We need 200 gear wheels a year for the middle stage of a robot's shoulder drive, a 6:1 reduction that runs in grease at up to 72 rpm and passes 356 N m at peak, both ways. The wheel meshes at 70 mm centres with a 16-tooth pinion of module 1.25, shifted +0.2, and the pair may have only 0.016 mm of play. It sits on a 28.03 mm shaft with an 8 x 7 x 22 mm key; measured from the face of the shaft's bearing, whose inner ring it must press on, a keeper with a 54 mm hole and its screws stand out 4.2 mm, a 36 mm end washer bears at 26 mm, another gear passes at 34 mm and its hub at 32 mm, and the case leaves a 127 mm round pocket. Dealers must be able to draw it off.

Six times sixteen teeth makes 96, a 120 mm pitch circle. At peak the teeth carry 356 / 0.06 = 5.9 kN. I give them a 24 mm face in 16MnCr5, hobbed, case-hardened and ground.

A shift of -0.2 answers the pinion's +0.2 and keeps the 70 mm centres. The tips then measure 122 mm, 2.5 mm clear of the pocket all round. Each tooth is thinned by 0.008 mm, half of the permitted play. The grinder finishes each pair to its own case's measured centres, as 0.02 mm more between them would add 0.015 mm of play.

A 40 mm hub, 6 mm long, reaches the bearing's inner ring and holds the teeth 1.8 mm off the keeper's screws. On the other side a 46 mm recess, 4 mm deep, lets the washer bear at 26 mm while the teeth run on to 30.

The 28 mm bore is a press fit of 0.03 mm, which shares the torque with the key. Two M8 threads take a puller.

The model, in build123d:

```python
"""Shoulder wheel. The face of the shaft's bearing is at Z = -134, and the brief's distances run from it toward -Z."""

import math
from typing import NamedTuple
from build123d import *

def polar(radius, angle, centre=(0, 0)):
    return centre[0] + radius * math.cos(math.radians(angle)), centre[1] + radius * math.sin(math.radians(angle))


def circle_of(pcd, count, start=0, centre=(0, 0)):
    return [polar(pcd / 2, start + 360 * k / count, centre) for k in range(count)]


class Gear(NamedTuple):
    module: float
    teeth: int
    shift: float
    low: float
    high: float
    thinned: float  # each tooth's share of the backlash

    @property
    def radius(self):
        return self.module * self.teeth / 2

    @property
    def tip(self):
        return self.radius + self.module * (1 + self.shift)


class Ring(NamedTuple):
    """A bearing or a seal."""
    bore: float
    outside: float
    width: float


class Key(NamedTuple):
    """DIN 6885 A."""
    width: float
    height: float
    length: float
    seat: float


class Holes(NamedTuple):
    """Holes that open toward way, from the face at level. Their places are on the next two axes (X: y, z; Y: z, x; Z: x, y)."""
    kind: str  # drill, tap, ream, flat (a counterbore or spot face) or bore (with a lead-in; H7 up to 100, milled above)
    d: float
    depth: float
    way: str
    level: float
    at: list = [(0, 0)]
    through: bool = False
    fine: float = 0

    @property
    def pitch(self):
        return self.fine or PITCH[self.d]


LEAD_IN = 0.6
PITCH = {3: 0.5, 4: 0.7, 5: 0.8, 6: 1, 8: 1.25, 10: 1.5, 12: 1.75}
WAIST_WHEEL = Gear(1.25, 84, 0, -164, -140, 0.008)
SHOULDER_WHEEL = Gear(1.25, 96, -0.2, -164, -140, 0.008)
CASE_FLOOR = -134
HUB_END = -160
WHEEL_BORE = 28
WHEEL_KEY = Key(8, 7, 22, 4)
PULLER_HOLES = circle_of(66, 2, 90)
HUB_SEAL = Ring(40, 47, 4)


def block(xs, ys, zs, mode=Mode.ADD):
    with Locations(tuple(sum(span) / 2 for span in (xs, ys, zs))):
        Box(*[abs(b - a) for a, b in (xs, ys, zs)], mode=mode)


def polygon(plane, *points):
    with BuildSketch(plane) as sketch:
        with BuildLine():
            Polyline(*points, close=True)
        make_face()
    return sketch.sketch


def broken(profile, size=LEAD_IN):
    """An anticlockwise lathe profile (r, z) with a chamfer on each square outside corner."""
    points = []
    for before, corner, after in zip(profile[-1:] + profile[:-1], profile, profile[1:] + profile[:1]):
        a, b = Vector(corner) - Vector(before), Vector(after) - Vector(corner)
        if corner[0] and a.cross(b).Z > 0 and abs(a.dot(b)) < 1e-6:
            cut = min(size, 0.3 * a.length, 0.3 * b.length)
            points += [(p.X, p.Y) for p in (Vector(corner) - a.normalized() * cut, Vector(corner) + b.normalized() * cut)]
        else:
            points.append(corner)
    return points


def spun(profile, size=LEAD_IN):
    revolve(polygon(Plane.XZ, *(broken(profile, size) if size else profile)), Axis.Z)


def mouth(way, level, point):
    """The place of a hole's mouth, with Z out of the metal."""
    plane = {"X": Plane.YZ, "Y": Plane.ZX, "Z": Plane.XY}[way[1]]
    return plane.location * Pos(*point, level) * Rot(180 * (way[0] == "-"), 0, 0)


WHEEL_PULLER_HOLES = [Holes("tap", 8, WAIST_WHEEL.high - WAIST_WHEEL.low, "-Z", WAIST_WHEEL.low, PULLER_HOLES, True)]


def drilled(table, turn=0):
    cutters = []
    for holes in table:
        r, depth = holes.d / 2, holes.depth
        profile = [(0, 0), (r + LEAD_IN, 0), (r, -LEAD_IN), (r, -depth)] if holes.kind == "bore" else [(0, 0), (r, 0), (r, -depth)]
        if holes.kind in ("tap", "ream") and not holes.through:
            core, run_on = (r - holes.pitch / 2, 3 * holes.pitch) if holes.kind == "tap" else (r - 0.1, 1)
            profile += [(core, -depth), (core, -depth - run_on)]
        cutter = Solid.revolve(polygon(Plane.XZ, *profile, (0, profile[-1][1])).face(), 360, Axis.Z)
        cutters += [Rot(0, 0, turn) * mouth(holes.way, holes.level, point) * cutter for point in holes.at]
    add(cutters, mode=Mode.SUBTRACT)


def cut_teeth(gear):
    """Involute gaps of 20 degrees; a tooth stands on +X."""
    involute = lambda angle: math.tan(angle) - angle
    pressure = math.radians(20)
    base, root = gear.radius * math.cos(pressure), gear.tip - 2.25 * gear.module
    thick = (math.pi / 2 + 2 * gear.shift * math.tan(pressure) - gear.thinned / gear.module) / gear.teeth
    half_gap = lambda r: math.degrees(math.pi / gear.teeth - thick - involute(pressure) + involute(math.acos(min(base / r, 1))))
    start, end = max(base, root), gear.tip + 0.1 * gear.module
    left, right = ([polar(r, side * half_gap(r)) for r in (root, start, 0.6 * start + 0.4 * end, end)] for side in (1, -1))
    with BuildSketch(Plane.XY.offset(gear.low)) as gap:
        with BuildLine():
            for flank in (left, right):
                ThreePointArc(*flank[1:])
                if start > root:
                    Line(*flank[:2])
            Line(left[0], right[0])
            Polyline(left[3], (end + gear.module, 0), right[3])
        make_face()
    with PolarLocations(0, gear.teeth, 180 / gear.teeth):
        add(Solid.extrude(gap.sketch.face(), (0, 0, gear.high - gear.low)), mode=Mode.SUBTRACT)


def keyway_top(key, bore):
    return bore / 2 - key.seat + key.height + 0.2


def keyway(key, bore):
    block((0, keyway_top(key, bore)), (-key.width / 2, key.width / 2), (-250, 250), Mode.SUBTRACT)


def wheel_profile(gear):
    bore, hub, recess = WHEEL_BORE / 2, HUB_SEAL.bore / 2, 23
    return [(bore, HUB_END), (recess, HUB_END), (recess, gear.low), (gear.tip, gear.low), (gear.tip, gear.high), (hub, gear.high), (hub, CASE_FLOOR), (bore, CASE_FLOOR)]


gear = SHOULDER_WHEEL
holes = WHEEL_PULLER_HOLES

with BuildPart() as wheel:
    spun(wheel_profile(gear))
    keyway(WHEEL_KEY, WHEEL_BORE)
    drilled(holes)
    cut_teeth(gear)

result = wheel.part
```
